In a gripper's ball-joint lock, this part is the fixed friction member between two swinging linings. With the lock on, all rubbing faces are spheres about the joint's pivot, which is the datum. The upper lining's underside has a radius of 26 mm and is 24 mm across; the lower lining's top has a radius of 28 mm and is 25.5 mm across. An 8 mm stem passes through both and tilts with them by 10° each way. The part is guided in a 36 mm bore and must move 0.4 mm along it to release. A fixed nose, 32 mm across, reaches down inside the bore from a shoulder 12.5 mm below the pivot. Air presses the stack with about 660 N; at a friction of 0.28 the two faces push the part sideways with 370 N. It runs dry, and 60 are needed a year.

Both linings need a hard face that can't tilt, so the part is a spherical shell with a guiding skirt.

- The faces follow the linings: 26 mm radius above and 28 mm below, which leaves a shell 2 mm thick.
- The centre hole is 18 mm. With the lock off and 10° of tilt, the stem's side reaches about 8.8 mm from the axis at the lower face, so 0.2 mm stays free.
- The skirt is 35.96 mm outside and slides in the bore. Its inside is 33 mm: it clears the 32 mm nose, and the upper lining's edge, which swings out to 15.8 mm from the axis.
- The skirt ends 13.6 mm below the sphere's centre, so 1.1 mm is left under the shoulder with the lock on.

It is turned from 7075: dish, hole and skirt in one chucking, then the dome while it is held by the skirt. Hard anodising gives the light metal a face that stands dry rubbing.

The part in build123d (millimetres):

```python
"""Brake dish. Lies between the linings, and its skirt slides in the housing's bore.
The pivot is at z = 55. The part is drawn with the lock off, so its spheres' centre lies 0.4 lower, at z = 54.6."""

import math
from build123d import *

EDGE = 0.3
RUN = 0.04
BORE_D = 36
PIVOT_Z = 55
BRAKE_R = (23.5, 26, 28, 31)
LOCK_LIFT = 0.4
DISH_HOLE, SKIRT_BORE, SKIRT_TOP = 18, 33, 41
SLACK_Z = PIVOT_Z - LOCK_LIFT


def turned(*points):
    """Revolves a half section (radius, z) about z. Three values are a point that an arc passes through."""
    with BuildSketch(Plane.XZ, mode=Mode.PRIVATE) as sketch:
        with BuildLine():
            for before, a, b in zip(points[-1:] + points, points, points[1:] + points[:1]):
                if len(a) == 3:
                    ThreePointArc(before, a[:2], b)
                elif len(b) == 2:
                    Line(a, b)
        make_face()
    revolve(sketch.sketch, Axis.Z)


def on_sphere(radius, r, centre=SLACK_Z):
    return r, centre - math.sqrt(radius**2 - r**2)


def rubbing_face(radius, r0, r1, centre=SLACK_Z):
    """The arc of one of the lock's spheres, from one distance off the axis to another."""
    return on_sphere(radius, r0, centre), (*on_sphere(radius, (r0 + r1) / 2, centre), 0), on_sphere(radius, r1, centre)


r = (BORE_D - RUN) / 2
dome = rubbing_face(BRAKE_R[2], DISH_HOLE / 2, r - EDGE)
with BuildPart() as dish:
    turned(*dome, (r, dome[-1][1] + 2 * EDGE), (r, SKIRT_TOP - EDGE), (r - EDGE, SKIRT_TOP), (SKIRT_BORE / 2, SKIRT_TOP), *rubbing_face(BRAKE_R[1], SKIRT_BORE / 2, DISH_HOLE / 2))

result = dish.part
```
